This fixed valve hangs from the cap of a fork's damper leg. As the fork compresses, the oil that the rod displaces must lift a spool held down by the leg's air pressure. On extension, oil must return freely.

Datum: the cap's lower face, with an M16 × 1 female thread 6.5 mm long above it. Measuring down:
- The oil stands about 65 mm down at full extension.
- The damper's piston rises to 91.5 mm down.
- The cylinder's bore is 27 mm; O-ring 23 × 2.

The spool is 85.2 mm long: an 11.9 mm head 16 mm long, a slimmer middle, and a 7.9 mm foot 9 mm long ending in a 45° cone that seats on a 6 mm circle. Both ends carry O-rings. It lifts 2 mm, and its top rests 6 mm above the datum. Pumped air enters above it and must also reach the leg.

Return valve: a bought shim, 12.2 × 24 × 0.5 mm, with a 1 mm wire snap ring for a 12 mm shaft. Oil pressure below: 60 bar. 1,000 a year.

The valve has to work under oil, yet the air that loads it arrives at the cap. So the body is a long post, turned from 6061-T6, with its 6 mm thick valve head starting 79.5 mm down and its tip 2.5 mm clear of the piston.

The spool's head runs in a 12 mm cylinder at the top and its foot in an 8 mm bore, both with tapered lead-ins for the O-rings. A 2 mm cross hole near the cap passes pumped air into the leg.

Lifted oil leaves through a 3 mm cross hole just above the seat. This is the post's weakest section: 60 bar on the 27 mm bore gives 3,440 N, on about 36 mm², or 96 MPa. An 18 mm collar passes the push to the cap, not the thread.

Eight 3 mm ports serve the return flow. The shim below them drops 1 mm on a 12 mm neck, held by the snap ring.

The model, in CadQuery:

```python
"""Base valve. z = 0 bears on the cap's nose."""

import cadquery as cq

STANCHION_D = 32
NOSE_GROOVE_D = 23.8
NOSE_GROOVE_W = 2.5
RECESS_THREAD = 16
RECESS_TAPPED_L = 6.5
STOP_WIRE = 1
PISTON_D = 26.7
PORTS = 8
PORT_D = 3
PORT_R = 9.5
SHIM_H = 0.5
SHIM_NECK_D = 12
LEAD_IN_L = 1.2
BASE_DEPTH, BASE_H, BASE_NECK_L, BASE_LIFT = 79.5, 6, 3.5, 1
BASE_COLLAR_D, BASE_COLLAR_H, BASE_RELIEF_D, BASE_RELIEF_W, BARREL_D, BARREL_DEPTH, POST_D = 18, 3.5, 14.6, 1.6, 15, 14, 11
MOUTH_D, MOUTH_DEPTH, CYLINDER_D, CYLINDER_DEPTH, VENT_D = 12.8, 3, 12, 12, 2
SPOOL_D, SPOOL_SEAT_D, OUTLET_D, OUTLET_RISE = 8, 6, 3, 2
BASE_BOTTOM = -BASE_DEPTH - BASE_H
BASE_SHIM_AT = BASE_BOTTOM - BASE_LIFT - SHIM_H
BASE_RING_AT = BASE_SHIM_AT - STOP_WIRE / 2
SPOOL_SEAT_AT = 0.3 - BASE_DEPTH


def cross_hole(d, z):
    return cq.Workplane("YZ", origin=(0, 0, z)).circle(d / 2).extrude(STANCHION_D, both=True)


top, tip = RECESS_TAPPED_L, BASE_BOTTOM - BASE_NECK_L
bevel = 0.5
groove_z = BASE_BOTTOM + BASE_H / 2

# Half section: up the outside, then down the bore
valve = (
    cq.Workplane("XZ")
    .moveTo(SPOOL_SEAT_D / 2, tip)
    .lineTo(SHIM_NECK_D / 2, tip)
    .lineTo(SHIM_NECK_D / 2, BASE_RING_AT - STOP_WIRE / 2)
    .threePointArc(
        (SHIM_NECK_D / 2 - STOP_WIRE / 2, BASE_RING_AT),
        (SHIM_NECK_D / 2, BASE_RING_AT + STOP_WIRE / 2),
    )
    .lineTo(SHIM_NECK_D / 2, BASE_BOTTOM)
    .lineTo(PISTON_D / 2 - bevel, BASE_BOTTOM)
    .lineTo(PISTON_D / 2, BASE_BOTTOM + bevel)
    .lineTo(PISTON_D / 2, groove_z - NOSE_GROOVE_W / 2)
    .lineTo(NOSE_GROOVE_D / 2, groove_z - NOSE_GROOVE_W / 2)
    .lineTo(NOSE_GROOVE_D / 2, groove_z + NOSE_GROOVE_W / 2)
    .lineTo(PISTON_D / 2, groove_z + NOSE_GROOVE_W / 2)
    .lineTo(PISTON_D / 2, -BASE_DEPTH)
    .lineTo(POST_D / 2, -BASE_DEPTH)
    .lineTo(POST_D / 2, -BARREL_DEPTH)
    .lineTo(BARREL_D / 2, -BARREL_DEPTH)
    .lineTo(BARREL_D / 2, -BASE_COLLAR_H)
    .lineTo(BASE_COLLAR_D / 2, -BASE_COLLAR_H)
    .lineTo(BASE_COLLAR_D / 2, 0)
    .lineTo(BASE_RELIEF_D / 2, 0)
    .lineTo(BASE_RELIEF_D / 2, BASE_RELIEF_W)
    .lineTo(RECESS_THREAD / 2, BASE_RELIEF_W)
    .lineTo(RECESS_THREAD / 2, top - bevel)
    .lineTo(RECESS_THREAD / 2 - bevel, top)
    .lineTo(MOUTH_D / 2, top)
    .lineTo(MOUTH_D / 2, -MOUTH_DEPTH)
    .lineTo(CYLINDER_D / 2, -MOUTH_DEPTH - LEAD_IN_L)
    .lineTo(CYLINDER_D / 2, -CYLINDER_DEPTH)
    .lineTo((SPOOL_D + 1) / 2, -CYLINDER_DEPTH)
    .lineTo(SPOOL_D / 2, -CYLINDER_DEPTH - LEAD_IN_L)
    .lineTo(SPOOL_D / 2, SPOOL_SEAT_AT)
    .lineTo(SPOOL_SEAT_D / 2, SPOOL_SEAT_AT)
    .close()
    .revolve(360, (0, 0, 0), (0, 1, 0))
)

ports = (
    cq.Workplane("XY", origin=(0, 0, BASE_BOTTOM))
    .polarArray(PORT_R, 0, 360, PORTS)
    .circle(PORT_D / 2)
    .extrude(BASE_H)
)

result = (
    valve.cut(ports)
    .cut(cross_hole(OUTLET_D, OUTLET_RISE - BASE_DEPTH))
    .cut(cross_hole(VENT_D, -BASE_COLLAR_H / 2))  # the pump's air passes into the leg here
)
```
